This upper housing of a digital micro servo, 100,000 a year for damp outdoor air, covers the gears, holds the output bearing and hangs the servo from two 2 mm panel screws 28.2 mm apart. From the centre of its 22.8 x 12.0 rim, an 8 x 2 bearing sits at (0, 5.5) from z = 7.9, under a horn whose hub turns at 10.8 and whose arms turn at 12.9; the 9.75 output wheel below it, at 4.2 to 7.7, has a 36 degree lug, radius 4.1 to 4.95, reaching z = 8.7, to be stopped at ±90 degrees from +y under 0.255 N m. A 1.2 pin at (0, -0.65) ends at z = 9.6 and carries a 9.56 wheel at 2.4 to 4.0 and a pinion to 7.8; a 1.0 pin at (-2.87, -5.32) ends at 5.0, its 4.48 gear to be kept below 2.4; locating pegs reach x = -5.1 and y = ±10.5, and 1.2 screws rise to 3.6 at (±4.6, ±10).

Bearing seat, pin sockets and stops must agree with each other, so one mould core forms them all, in glass-filled nylon for stiffness. Walls are mostly 0.8 mm at the rim, thinner beside the gears, with 1 degree of draft.

A low roof at 5.7 covers most of the gears, and only the output and the taller pin get a turret. The bearing slips into an 8.01 seat under a lip with a 6.8 hole, which keeps it from lifting out. Two posts beside the seat stop the lug: 255 / 4.53 = 56 N on about 0.74 mm², or 76 MPa.

Both pin sockets have funnels, because they close blind. A half boss comes down to z = 2.35 beside the large wheel and keeps the small gear on its pin. The corner bosses have 1.05 pilots, 4.2 deep, for thread-forming screws. The mounting tabs are 1.3 thick, each stiffened by two gussets, with 2.8 holes slotted to the end.

The part in CadQuery (millimetres):

```python
"""Top cover."""

import math
import cadquery as cq

LENGTH, WIDTH, CORNER_R = 22.8, 12, 0.7
DRAFT = 1
WALL = 0.8  # moulded walls
LEAD_IN = 0.3
EDGE_R, ROOT_R, BLEND_R = 0.2, 0.3, 0.5
SCREW_X = 4.6
SCREW_Y = 10
PILOT_D = 1.05
PILOT_DEPTH = 4.2
SCREW_BOSS_D = 2.4
LIGHT_FORM, FINE_FORM, HEAVY_FORM = (20, 0.2, 0.3, 0.12), (20, 0.2, 0.35, 0.12), (25, 0.15, 0.15, 0.1)
MESH_1 = (0.2, 10, 21, 0.3, -0.3, LIGHT_FORM)
MESH_2 = (0.15, 15, 58, 0.4, -0.4, FINE_FORM)
MESH_5 = (0.3, 10, 31, 0.25, -0.25, HEAVY_FORM)


def centres(mesh):
    module, pinion, wheel, pinion_shift, wheel_shift, _ = mesh
    return module * ((pinion + wheel) / 2 + pinion_shift + wheel_shift)


def tip_radius(module, teeth, shift):
    return module * (teeth / 2 + 1 + shift)


OUTPUT_Y = 5.5
MIDDLE_Y = OUTPUT_Y - centres(MESH_5)
MOTOR_Y = -6.5
MOTOR_SPAN = MIDDLE_Y - MOTOR_Y
FIRST_ANGLE = math.acos((centres(MESH_1) ** 2 + MOTOR_SPAN**2 - centres(MESH_2) ** 2) / (2 * centres(MESH_1) * MOTOR_SPAN))
OUTPUT_AT = (0, OUTPUT_Y)
MIDDLE_AT = (0, MIDDLE_Y)
FIRST_AT = (-centres(MESH_1) * math.sin(FIRST_ANGLE), MOTOR_Y + centres(MESH_1) * math.cos(FIRST_ANGLE))
TRAVEL = 90  # each way from neutral
END_FLOAT, TOP_FLOAT, WHEEL_GAP = 0.05, 0.1, 0.2
SLIP = 0.01
THRUST_H = 0.2
FACE_2 = 0.9
FACE_3 = 0.9
FACE_4 = 1.6
FACE_5 = 3.5
SECOND_Z = THRUST_H
THIRD_Z = SECOND_Z + FACE_2 + WHEEL_GAP
FOURTH_Z = THIRD_Z + FACE_3 + WHEEL_GAP
OUTPUT_Z = FOURTH_Z + FACE_4 + WHEEL_GAP
FOURTH_TOP = OUTPUT_Z + FACE_5 + TOP_FLOAT
SHORT_PIN_D, SHORT_PIN_L, MIDDLE_PIN_D, MIDDLE_PIN_L = 1, 5.8, 1.2, 12
SHORT_PIN_Z, MIDDLE_PIN_Z = -WALL, -2.4  # the pins' feet, below the rim; their tops end in this cover's sockets
BEARING_D = 8
BEARING_W = 2
BEARING_Z = 7.9
LUG_HALF_ANGLE = 18
POST_ANGLE = 35
ROOF_H, ROOF_T = 5.7, 1
TURRET_D, TURRET_H, TURRET_ROOM_D, TURRET_ROOF_T = 11.6, 9.4, 10.45, 0.6
TURRET_CEILING = TURRET_H - TURRET_ROOF_T
RING_D, RING_H, RING_HOLE_D = 9.4, 10.5, 6.8
BOSS_D, BOSS_ROOM_D, STEP_D = 6.3, 4.6, 3.4
DIMPLE_D, DIMPLE_DEPTH, DIMPLE_Y = 1.2, 0.3, 0.6
PIN_BOSS_D = 2.6
FUNNEL, FUNNEL_L, RIM_LEAD_IN = 0.3, 0.4, 0.15  # cones that find the pins and the bearing, and the rim's inner chamfer
TAB_SPAN, TAB_W, TAB_T, TAB_R = 31.4, 11.9, 1.3, 0.8
MOUNT_PITCH, MOUNT_D, MOUNT_SLOT = 28.2, 2.8, 2  # micro servo bay: cut-out 23.2 x 12.4, two 2 mm screws
GUSSET_W, GUSSET_H, GUSSET_TOE = 1.7, 5.15, 15
LEAN = math.tan(math.radians(DRAFT))
SCREW_PLACES = [(x, y) for x in (-SCREW_X, SCREW_X) for y in (-SCREW_Y, SCREW_Y)]


def heading(start, end):
    return math.degrees(math.atan2(end[1] - start[1], end[0] - start[0]))


def wheel_radius(mesh):
    module, _, count, _, shift, _ = mesh
    return tip_radius(module, count, shift)


def rounded(width, length, radius):
    return cq.Sketch().rect(width, length).vertices().fillet(radius)


def cylinder(at, z, radius, height):
    return cq.Solid.makeCylinder(radius, height, cq.Vector(*at, z))


def cone(at, z, bottom_r, top_r, height):
    return cq.Solid.makeCone(bottom_r, top_r, height, cq.Vector(*at, z))


def sector(inner_r, outer_r, start, end):
    def polar(radius, angle):
        return radius * math.cos(math.radians(angle)), radius * math.sin(math.radians(angle))

    middle = (start + end) / 2
    return (
        cq.Workplane(origin=(*OUTPUT_AT, FOURTH_TOP))
        .moveTo(*polar(outer_r, start))
        .threePointArc(polar(outer_r, middle), polar(outer_r, end))
        .lineTo(*polar(inner_r, end))
        .threePointArc(polar(inner_r, middle), polar(inner_r, start))
        .close()
    )


def keyhole(z, head_r, tail_r, straight):
    """A circle on the output and a round tail on the middle pin, straight-sided or not, with blends between them."""
    head, tail, pitch = head_r + BLEND_R, tail_r + BLEND_R, OUTPUT_Y - MIDDLE_Y
    if straight:
        drop = math.sqrt(head**2 - tail**2)
        blend_x = tail
        foot_x, foot_y = tail_r, OUTPUT_Y - drop
    else:
        drop = (pitch**2 + head**2 - tail**2) / (2 * pitch)
        blend_x = math.sqrt(head**2 - drop**2)
        foot_x, foot_y = blend_x * tail_r / tail, MIDDLE_Y + (pitch - drop) * tail_r / tail
    hip_x, hip_y = blend_x * head_r / head, OUTPUT_Y - drop * head_r / head

    outline = (
        cq.Workplane(origin=(0, 0, z))
        .moveTo(hip_x, hip_y)
        .threePointArc((0, OUTPUT_Y + head_r), (-hip_x, hip_y))
        .tangentArcPoint((-foot_x, foot_y), relative=False)
    )
    if straight:
        outline = outline.lineTo(-tail_r, MIDDLE_Y)
        outline = outline.threePointArc((0, MIDDLE_Y - tail_r), (tail_r, MIDDLE_Y)).lineTo(foot_x, foot_y)
    else:
        outline = outline.threePointArc((0, MIDDLE_Y - tail_r), (foot_x, foot_y))
    return outline.tangentArcPoint((hip_x, hip_y), relative=False).close()


def tabs():
    """Both mounting tabs: a wedge at each end, pocketed between its two gussets."""
    ears = cq.Workplane().placeSketch(rounded(TAB_W, TAB_SPAN, TAB_R)).extrude(GUSSET_H, taper=DRAFT)
    slope = (
        cq.Workplane("YZ")
        .polyline([(LENGTH / 2, GUSSET_H), (GUSSET_TOE, TAB_T), (TAB_SPAN, TAB_T), (TAB_SPAN, GUSSET_H)])
        .close()
        .extrude(WIDTH, both=True)
    )
    wall_y = LENGTH / 2 - LEAN * ROOF_H
    pocket = (
        cq.Workplane(origin=(0, wall_y + WIDTH / 2, ROOF_H))
        .placeSketch(rounded(TAB_W - 2 * GUSSET_W, WIDTH, BLEND_R))
        .extrude(TAB_T - ROOF_H, taper=DRAFT)
        .faces("<Z")
        .edges()
        .fillet(ROOT_R)
    )
    hole = cq.Workplane(origin=(0, MOUNT_PITCH / 2, 0)).circle(MOUNT_D / 2).extrude(ROOF_H)
    slot = cq.Workplane(origin=(0, TAB_SPAN / 2, 0)).rect(MOUNT_SLOT, TAB_SPAN - MOUNT_PITCH).extrude(ROOF_H)
    for tool in (slope, pocket, hole, slot):
        ears = ears.cut(tool).cut(tool.mirror("XZ"))
    return ears


ceiling = ROOF_H - ROOF_T
cover = (
    cq.Workplane()
    .placeSketch(rounded(WIDTH, LENGTH, CORNER_R))
    .extrude(ROOF_H, taper=DRAFT)
    .faces(">Z")
    .edges()
    .fillet(EDGE_R)
)

# Slotted tabs with their gussets
cover = cover.union(tabs())

# Turret with the boss over the middle pin, and the ring and step on top of them
turret = keyhole(ROOF_H - EDGE_R, TURRET_D / 2, BOSS_D / 2, False).extrude(TURRET_H - ROOF_H + EDGE_R, taper=DRAFT)
cover = cover.union(turret).faces(">Z").edges().fillet(EDGE_R)
ring = keyhole(TURRET_H, RING_D / 2, STEP_D / 2, True).extrude(RING_H - TURRET_H, taper=DRAFT)
cover = cover.union(ring).faces(">Z").edges().fillet(EDGE_R)
cover = cover.cut(cylinder((0, DIMPLE_Y), RING_H - DIMPLE_DEPTH, DIMPLE_D / 2, DIMPLE_DEPTH))

# Gear room with its screw bosses
room = (
    cq.Workplane()
    .placeSketch(rounded(WIDTH - 2 * WALL, LENGTH - 2 * WALL, BLEND_R))
    .extrude(ceiling, taper=DRAFT)
    .faces(">Z")
    .edges()
    .fillet(ROOT_R)
)
cover = cover.cut(room)
for at in SCREW_PLACES:
    cover = cover.union(cone(at, 0, SCREW_BOSS_D / 2, SCREW_BOSS_D / 2 + LEAN * ceiling, ceiling))
first_room = 2 * (wheel_radius(MESH_1) + WHEEL_GAP + LEAN * FOURTH_Z)
for at, diameter, height in (
    (OUTPUT_AT, TURRET_ROOM_D, TURRET_CEILING),
    (MIDDLE_AT, BOSS_ROOM_D, TURRET_CEILING),
    (FIRST_AT, first_room, FOURTH_Z + TOP_FLOAT),
):
    cover = cover.cut(cone(at, 0, diameter / 2, diameter / 2 - LEAN * height, height))
    cover = cover.cut(cone(at, 0, diameter / 2 + RIM_LEAD_IN, diameter / 2 - RIM_LEAD_IN, 2 * LEAD_IN))
for at in SCREW_PLACES:
    cover = cover.cut(cylinder(at, 0, PILOT_D / 2, PILOT_DEPTH))
    cover = cover.cut(cone(at, 0, PILOT_D / 2 + EDGE_R, PILOT_D / 2, LEAD_IN))

# Bearing seat, a slip fit, which runs on down the two stop posts
seat_r, stop = (BEARING_D + SLIP) / 2, TRAVEL + LUG_HALF_ANGLE
cover = cover.cut(cone(OUTPUT_AT, TURRET_CEILING, seat_r + RIM_LEAD_IN, seat_r, EDGE_R))
for start in (90 + stop, 90 - stop - POST_ANGLE):
    post = sector(RING_HOLE_D / 2, TURRET_ROOM_D / 2, start, start + POST_ANGLE)
    cover = cover.union(post.extrude(TURRET_CEILING + LEAD_IN - FOURTH_TOP))
cover = (
    cover.cut(cylinder(OUTPUT_AT, FOURTH_TOP, seat_r, BEARING_Z + BEARING_W - FOURTH_TOP))
    .cut(cone(OUTPUT_AT, FOURTH_TOP, seat_r + FUNNEL, seat_r, FUNNEL_L))
    .cut(cylinder(OUTPUT_AT, FOURTH_TOP, RING_HOLE_D / 2, RING_H - FOURTH_TOP))
)

# Pin sockets, each with a funnel; a half boss comes down beside the fourth wheel and keeps the first gear on
sockets = (
    (MIDDLE_AT, MIDDLE_PIN_D + SLIP, FOURTH_TOP + TOP_FLOAT, TURRET_CEILING, MIDDLE_PIN_Z + MIDDLE_PIN_L),
    (FIRST_AT, SHORT_PIN_D + SLIP, OUTPUT_Z + TOP_FLOAT, ceiling, SHORT_PIN_Z + SHORT_PIN_L),
)
for at, bore, mouth, root, _ in sockets:
    cover = cover.union(cylinder(at, mouth, PIN_BOSS_D / 2, root - mouth))
    cover = cover.cut(cone(at, mouth, bore / 2 + FUNNEL, bore / 2, FUNNEL_L))
half_boss = (
    cq.Workplane(origin=(*FIRST_AT, FOURTH_Z - END_FLOAT))
    .moveTo(PIN_BOSS_D / 2, 0)
    .threePointArc((0, PIN_BOSS_D / 2), (-PIN_BOSS_D / 2, 0))
    .close()
    .extrude(ceiling - FOURTH_Z + END_FLOAT)
    .rotate((*FIRST_AT, 0), (*FIRST_AT, 1), heading(FIRST_AT, MIDDLE_AT) + 90)
)
cover = cover.union(half_boss)
cover = cover.cut(
    cone(FIRST_AT, FOURTH_Z - END_FLOAT, (SHORT_PIN_D + SLIP) / 2 + FUNNEL, (SHORT_PIN_D + SLIP) / 2, 2 * FUNNEL_L)
)
for at, bore, _, _, pin_top in sockets:
    cover = cover.cut(cylinder(at, 0, bore / 2, pin_top + TOP_FLOAT))

result = cover
```
